- Holds the food in a buffet dish, over a water bath: 5.5 L or more, about 60 N.
- Datum: the top of the pot's flange, which is flat from radius 170 to 180 mm. The pan hangs on it and lifts out.
- Pot: inside radius 165 mm, floor 109 mm below the datum. It is filled with 25 mm of water, and steam must get under the pan. Four rivet heads stand 3 mm in from its wall, 25 mm below the datum.
- Lid stop: a rubber foot 7 mm across lands on the pan's rim at radius 168 mm, 5 mm above the datum.
- Lid edge: its underside stands 5.6 mm above the datum at radius 173.5 mm and rises outwards. The gap to the pan should be under 1 mm, so that little steam leaves.
- Two 5 mm wire handles are arc welded to the inside wall.
- Hot, salty and acid food; washed daily. 4,000 a year.

Food contact and daily washing settle 304 stainless, here 0.8 mm, deep drawn.

The pan is 80 mm deep inside, 159.5 mm in radius at the top and 155 mm at the floor: 6.2 L. The slope of about 3° lets it leave the punch. The 15 mm floor corner suits both the draw and a spoon. Its underside ends 33 mm above the pot's floor, 8 mm clear of the water. The wall stays 4.7 mm inside the pot's wall and 3.4 mm inside its rivet heads, so it drops in easily.

The rim is flat where the lid's foot lands. Its edge turns down 5 mm and rests on the pot's flange, which leaves 0.6 mm under the lid's edge with the pan centred. The cut edge is curled inwards, so hands never meet it.

With a plain wall and a rim 2 mm narrower, the pan could slide 3 to 5 mm on the flange; 0.9 mm is enough to open the gap under that rim's lid edge past 1 mm, and 5 mm opens it to nearly 4 mm on one side. So the rim's edge reaches a radius of 178 mm, and the wall has four evenly spaced pips, 16 mm across, pressed 4 mm outwards after the draw. They sit 9 mm below the datum, above the rivet heads and clear of the handles. Their tips stand 1.5 mm inside the pot's wall, so the pan can slide only about 2 mm, and the gap stays between 0.6 and 0.7 mm.

An 0.8 mm wall is thin for an arc weld to 5 mm wire. I keep it for the draw and the weight, and those welds need checking.

CAD program (CadQuery, mm):

```python
"""Food pan. z = 0 is the top of its rim, 5 mm above the top of the pot's flange."""

import math

import cadquery as cq

PAN_T = 0.8
PAN_DEPTH = 80
PAN_LIP = 5
CURL_W, CURL_H, CURL_R = 3, 2.5, 1.2
PAN_SECTION = [(178.5, -PAN_LIP), (177, 0, 3.2), (159.5, 0, 4), (155, -PAN_DEPTH, 15), (0, -PAN_DEPTH)]
PIPS, PIP_Z, PIP_H, PIP_R = 4, -14, 4, 10  # domes, 16 mm across, that keep the pan centred in the pot


def sheet_section(points, thickness):
    # the sheet's thickness lies to the right of the line through the points
    line = [cq.Vector(p[0], p[1]) for p in points]
    radii = [p[2] if len(p) > 2 else 0 for p in points]
    directions = [(b - a).normalized() for a, b in zip(line, line[1:])]
    normals = [d.cross(cq.Vector(0, 0, 1)) for d in directions]

    other_side = [(line[0] + normals[0] * thickness, 0)]
    for i in range(1, len(line) - 1):
        n1, n2 = normals[i - 1], normals[i]
        corner = line[i] + (n1 + n2) * (thickness / (1 + n1.dot(n2)))
        left_turn = directions[i - 1].cross(directions[i]).z > 0
        other_side.append((corner, radii[i] + (thickness if left_turn else -thickness)))
    other_side.append((line[-1] + normals[-1] * thickness, 0))

    outline = list(zip(line, radii)) + other_side[::-1]
    section = cq.Workplane("XZ").moveTo(outline[0][0].x, outline[0][0].y)
    for (before, _), (corner, radius), (after, _) in zip(outline, outline[1:], outline[2:]):
        if radius == 0:
            section = section.lineTo(corner.x, corner.y)
            continue
        u, v = (corner - before).normalized(), (after - corner).normalized()
        setback = radius * math.tan(u.getAngle(v) / 2)
        start, end = corner - u * setback, corner + v * setback
        section = section.lineTo(start.x, start.y).tangentArcPoint((end.x, end.y), relative=False)
    return section.lineTo(outline[-1][0].x, outline[-1][0].y).close()


def curled(section):
    (r, z), *rest = section
    return [(r - CURL_W, z + CURL_H), (r - CURL_W, z, CURL_R), (r, z, CURL_R), *rest]


section = curled(PAN_SECTION)

pan = sheet_section(section[::-1], PAN_T).revolve(360, (0, 0), (0, 1))

# the pips are pressed square to the wall, 45 degrees round from the middles of the handles
(top_r, _, _), (floor_r, _, _) = PAN_SECTION[2:4]
outward = cq.Vector(PAN_DEPTH, 0, floor_r - top_r).normalized()
wall = cq.Vector(top_r + (top_r - floor_r) * PIP_Z / PAN_DEPTH, 0, PIP_Z)
centre = wall + outward * (PAN_T + PIP_H - PIP_R)
root = math.degrees(math.asin((PIP_R - PIP_H - PAN_T / 2) / PIP_R))  # the dome starts halfway through the sheet
dome = cq.Solid.makeSphere(PIP_R, centre, outward, root)
hollow = cq.Solid.makeSphere(PIP_R - PAN_T, centre, outward, -90)
for k in range(PIPS):
    turn = (0, 0, 0), (0, 0, 1), 360 / PIPS * (k + 0.5)
    pan = pan.union(dome.rotate(*turn)).cut(hollow.rotate(*turn))

result = pan
```
